A small robot arm that handles drinks needs the piece that joins its last gear unit to the gripper and shields that unit from splashes and wiping. Take the gear's output face as datum: it is 36 mm across and stands 3 mm proud of the gear's fixed body, with ten M3 threads on a 24 mm circle and a 3 mm dowel standing 3 mm proud at 15 mm radius, midway between two threads; behind it the gear's fixed flange, 70 mm across, ends 23 mm back against a fixed ring of 82 mm, which the piece may neither touch nor overhang. Grippers bolt to eight M4 threads on a 63 mm circle, at most 10 mm ahead of the datum, and bring 3 kg centred 50 mm further out, with torque peaks of 16 N m; 2,400 are needed a year.

The piece has to carry a gripper and cover a gear, so I make it a cup: a thick face with a thin skirt. It is turned from stainless 303, which cuts freely, takes a polish and needs no coating that wiping could wear off.

The face lies 7 mm ahead of the datum. A shallow 36 mm register centres it on the output. Ten M3 screws sit in counterbores 3.5 mm deep, so their heads stay below the tool face. At 16 N m each needs 16 / (10 × 0.012 × 0.15) = 0.9 kN of clamp, which is easy for an M3. A reamed blind hole takes the dowel.

The M4 threads run through 8.5 mm of steel, two diameters, because grippers are changed often. Their mouths are countersunk.

The skirt is 75 mm outside and 71.6 mm inside. It clears the gear's flange by 0.8 mm all round and ends 0.6 mm short of the fixed ring. A tick on its edge marks zero.

The part in FreeCAD (millimetres):

```python
"""Tool flange. The polished cup over the J6 reducer."""

import math
import FreeCAD as App
import Part
from FreeCAD import Vector

TOOL_FACE = 93
STOCK = 2
RING_X = 55
RING_T = 8
FLANGE_D, FLANGE_PCD, FLANGE_HOLES, FLANGE_M, FLANGE_SINK = 75, 63, 8, 4, 4.8
SIZE_14_FLANGE_D, SIZE_14_LENGTH, SIZE_14_BORE = 70, 23, 11
SIZE_14_HUB_D, SIZE_14_HUB_PCD, SIZE_14_HUB_BOLTS, SIZE_14_HUB_M = 36, 24, 10, 3
CLEARANCE = {3: 3.4, 4: 4.5, 5: 5.5}
REAM_STOCK = 0.2


def polar(radius, angle, z=0):
    """A point at that radius and angle in degrees about Z."""
    a = math.radians(angle)
    return Vector(radius * math.cos(a), radius * math.sin(a), z)


def hub_dowel():
    """Between two output screws, and of their size."""
    return polar(SIZE_14_HUB_D / 2 - SIZE_14_HUB_M, 180 / SIZE_14_HUB_BOLTS)


J6_INPUT = RING_X + RING_T
J6_OUTPUT = J6_INPUT + SIZE_14_LENGTH
FLANGE_CBORE = 3.5


def spun(corners):
    """A solid of revolution about Z, from corners (radius, height)."""
    points = [Vector(r, 0, z) for r, z in corners]
    face = Part.Face(Part.makePolygon(points + [points[0]]))
    return face.revolve(Vector(0, 0, 0), Vector(0, 0, 1), 360)


LEAD_IN = 0.5


def dowel_hole(at, d, depth, reamed):
    """A blind hole going up from the place, reamed part of the way."""
    r, pilot = d / 2, (d - REAM_STOCK) / 2
    hole = spun([(0, -STOCK), (r, -STOCK), (r, reamed), (pilot, reamed), (pilot, depth), (0, depth + 0.36 * pilot)])
    return hole.translated(at)


def zero_mark(at):
    """An engraved tick, running along x of the place."""
    width, height, depth = 8, 1.04, 0.6
    return Part.makeBox(width, height, depth + STOCK, at + Vector(-width / 2, -height / 2, -STOCK))


def flange_profile():
    """Outside and inside, each from the skirt's edge to the tool face; z = 0 is the reducer's output face."""
    r, skirt, face = FLANGE_D / 2, SIZE_14_FLANGE_D / 2 + 0.8, TOOL_FACE - J6_OUTPUT
    edge, hub, bore = 0.6 - SIZE_14_LENGTH, SIZE_14_HUB_D / 2, SIZE_14_BORE / 2
    inside = [(skirt, edge), (skirt, -1.5), (hub + 0.3, -1.5), (hub, -1.2), (hub, 0), (bore, 0), (bore, face - LEAD_IN), (bore + LEAD_IN, face)]
    return [(r, edge), (r, face - 1.2), (r - 1.2, face)], inside


outside, inside = flange_profile()
flange = spun(outside + inside[::-1])

face = TOOL_FACE - J6_OUTPUT
cutters = []

# counterbored holes for the output screws
for i in range(SIZE_14_HUB_BOLTS):
    at = polar(SIZE_14_HUB_PCD / 2, i * 360 / SIZE_14_HUB_BOLTS)
    cutters.append(Part.makeCylinder(CLEARANCE[3] / 2, face + 2 * STOCK, at - Vector(0, 0, STOCK)))
    cutters.append(Part.makeCylinder(3, FLANGE_CBORE + STOCK, at + Vector(0, 0, face - FLANGE_CBORE)))

# countersunk tool holes
sink = (FLANGE_SINK - FLANGE_M) / 2
for i in range(FLANGE_HOLES):
    at = polar(FLANGE_PCD / 2, i * 360 / FLANGE_HOLES)
    cutters.append(Part.makeCylinder(FLANGE_M / 2, face + 2 * STOCK + 1.5, at - Vector(0, 0, STOCK + 1.5)))
    cutters.append(Part.makeCone(FLANGE_M / 2, FLANGE_SINK / 2 + 1, sink + 1, at + Vector(0, 0, face - sink)))

# back of the flange: zero mark and output dowel
cutters.append(zero_mark(Vector(FLANGE_D / 2, 0, outside[0][1])))
cutters.append(dowel_hole(hub_dowel(), SIZE_14_HUB_M, 4.2, reamed=3.5))

for cutter in cutters:
    flange = flange.cut(cutter)

result = flange.removeSplitter()
Part.show(result)
```
